This plate is the base of a stand for a five-sided vacuum chamber and its load lock, which with the stand weigh an estimated 1,120 kg; on an uneven floor three of the five feet may take it all, 1,120 × 9.8 / 3 = 3.7 kN each on average. From the chamber's upright axis, five mild steel legs of 80 mm square tube stand 570 mm out, every 72°, with an M20 levelling foot 470 mm out in line with each, a floor anchor 470 mm out midway between each two, and a service block's M20 stud at x 450, y 130, where x runs midway between two legs. A 40 mm roughing pipe goes down 337 mm from the axis, and 50 mm process pipes go down beside four of the sides, 560 mm out square to each; we need 60 plates a year for clean-room use.

The plate has to join five legs and five feet and leave the pipes a way down. I laser-cut it from 25 mm S235, which welds to the legs, and powder-coat it after welding.

- **Outline:** a pentagon with its flats 520 from the axis. The legs' rounded corners reach 514, which leaves 6 for the weld, and the process pipes begin at 535.
- **Thickness:** a foot stands 60 inside its leg's inner face. The load lock hangs out to one side, so the feet don't share evenly, and I take the whole 1,120 × 9.8 = 11 kN on one: the plate bends with 11 kN × 60 mm = 660 N·m. Even a strip only as wide as the leg has 80 × 25²/6 = 8,333 mm³ and sees 79 MPa, about a third of the 225 MPa at which S235 this thick yields. The feet screw straight into the plate, with 25 of thread for M20.
- **Window:** 760 across. The roughing pipe's outer side lies at 357, inside the window's radius of 380. The cut-out also saves 89 kg.
- **Other holes:** five of 18 for the anchors, and a sixth M20 thread for the service block.

The part in OpenSCAD (millimetres):

```openscad
// Frame plate.

$fn = 360;
eps = 0.1;

STEP = 72;
STATIONS = [for (k = [0:4]) -STEP * k];  // toward the load lock, then toward the four sides with process pipes
CORNERS = [for (station = STATIONS) station + STEP / 2];
FRAME_FLAT = 520;
FRAME_ROUND = 40;
FRAME_T = 25;
FOOT_R = 470;
FOOT_THREAD = 20;
FRAME_WINDOW_D = 760;
ANCHOR_D = 18;
SERVICE_AT = [450, 130];

module pentagon(flat, r) {
    offset(r = r)
        rotate(STEP / 2)
            circle(r = (flat - r) / cos(STEP / 2), $fn = 5);
}

module bore(d, start, end) {
    translate([0, 0, start - eps])
        cylinder(d = d, h = end - start + 2 * eps);
}

difference() {
    linear_extrude(height = FRAME_T)
        pentagon(FRAME_FLAT, FRAME_ROUND);

    bore(FRAME_WINDOW_D, 0, FRAME_T);

    for (angle = CORNERS)
        rotate(angle)
            translate([FOOT_R, 0])
                bore(FOOT_THREAD, 0, FRAME_T);

    translate(SERVICE_AT)
        bore(FOOT_THREAD, 0, FRAME_T);

    for (angle = STATIONS)
        rotate(angle)
            translate([FOOT_R, 0])
                bore(ANCHOR_D, 0, FRAME_T);
}
```
